An LED board in a plastic lamp head makes up to 10 W of heat, and the shell behind it conducts poorly. Design what goes between them to even out the heat.

Origin: the middle of the head. The board is 102 mm square and 0.8 thick. The shell's flat floor is about 117 mm square and 2.2 thick. Four 2.2 × 6.5 screws at x ±36, y ±44 pass through the board into holes 5.2 deep in the floor.

Two leads rise through an opening in the floor, 18.5 wide, centred on y −31.5, from x −59 to −33. They are soldered to the board at x −47.5, y −35 and −28. These joints are at mains voltage: keep bare metal 5 mm from their centres.

Each gram counts, as the lamp is near its weight limit. Dry inside. 200,000 a year.

Heat has to travel sideways, so I choose soft aluminium sheet, 1050-H14, for its high conductivity. It is 1 mm thick and weighs about 34 g; each further millimetre would add as much again.

At 114 mm square it reaches 6 mm past the board on every side and still lies flat on the floor. Over its 12,500 mm², 10 W through 2.2 mm of plastic costs about 9 K.

A notch 18 mm wide runs in from the edge to x −33. It lets the leads through and leaves 5.5 mm from each solder joint's centre to the metal beside it.

The screw holes are 2.8 mm. With board and sheet under its head, a 6.5 mm screw enters the shell by 4.7 mm, short of the hole's bottom. Outline and holes are stamped in one stroke; the outer corners have 8 mm radii and the notch's are rounded too.

The model, in CadQuery:

```python
"""Heat spreader."""

import cadquery as cq

CLEAR_S = 2.8
PIVOT_Y = -31.5
POCKET_END = -33
FIN_PITCH = 12
SPREADER = 114
PLATE_T = 1
PLATE_CORNER = 8
NOTCH = 18
LED_SCREWS = [(x, y) for x in (-3 * FIN_PITCH, 3 * FIN_PITCH) for y in (-44, 44)]


def notch_corners(x):
    """The notch's two upright edges at x."""
    low, high = PIVOT_Y - NOTCH / 2, PIVOT_Y + NOTCH / 2
    return cq.selectors.BoxSelector((x - 0.5, low - 0.5, 0), (x + 0.5, high + 0.5, PLATE_T))


# a square, notched for the leads
h = SPREADER / 2
notch = (
    cq.Workplane("XY", origin=(-h, PIVOT_Y, 0))
    .box(POCKET_END + h, NOTCH, PLATE_T, centered=(False, True, False))
)

result = (
    cq.Workplane("XY")
    .box(SPREADER, SPREADER, PLATE_T, centered=(True, True, False))
    .edges("|Z")
    .fillet(PLATE_CORNER)
    .cut(notch)
    .edges("|Z")
    .edges(notch_corners(-h))
    .fillet(1)
    .edges("|Z")
    .edges(notch_corners(POCKET_END))
    .fillet(2)
    .faces(">Z")
    .workplane(origin=(0, 0, 0))
    .pushPoints(LED_SCREWS)
    .hole(CLEAR_S)
)
```
